The robot's face needs a cat's mouth and a nose tip that a crowd can read from several metres. It is decoration, and carries no load but knocks.

- It is glued to the flat, sloping front of a white printed face. Measure from the middle of the face's lower edge, up the slope.
- Free surface: from that lower edge up to the rim of a motor opening, which is 7 mm up at the middle and about 14 mm up at 12 mm to either side. The piece may overlap the rim slightly at the middle.
- A spinning bar passes below the face, so nothing may hang under the lower edge.
- One for each robot, two a year; a lost one is simply replaced.
- A few grams at most.

It has to read as a cat, stay on a narrow band, and weigh almost nothing. I print it flat in black PETG for contrast with the white face; the flat underside is the glue face.

Two arcs of 19.3 mm radius make the mouth, each 2.6 mm wide and 1.6 mm thick, mirrored about the middle. At their lowest they stay 0.7 mm above the face's edge, clear of the bar, and they rise outward as the opening's rim does.

Their inner ends meet under a round nose tip, 6 mm across and 2.4 mm thick, centred 8.4 mm up. It joins both arcs into one piece, so they are placed and glued together. The tip overlaps the rim of the opening, so the arcs provide most of the glued area. Its upper edge is rounded by 0.6 mm.

The part in build123d (millimetres):

```python
"""Mouth."""

from build123d import *

BASE = (Align.CENTER, Align.CENTER, Align.MIN)
MOUTH_CENTRE, MOUTH_R, MOUTH_W, MOUTH_T = (15.5, 21.3), 19.3, 2.6, 1.6
MOUTH_FROM, MOUTH_TO = 222, 336
SNOUT_S, SNOUT_D, SNOUT_T = 8.4, 6, 2.4


def top_edges(part):
    return part.faces().sort_by(Axis.Z)[-1].outer_wire().edges()


with BuildPart() as mouth:
    with BuildSketch():
        with BuildLine() as lip:
            CenterArc(MOUTH_CENTRE, MOUTH_R, MOUTH_FROM, MOUTH_TO - MOUTH_FROM)
        trace(lip.line, MOUTH_W)
        mirror(about=Plane.YZ)
    extrude(amount=MOUTH_T)
    with Locations((0, SNOUT_S)):
        Cylinder(SNOUT_D / 2, SNOUT_T, align=BASE)
    fillet(top_edges(mouth), 0.6)

result = mouth.part
```
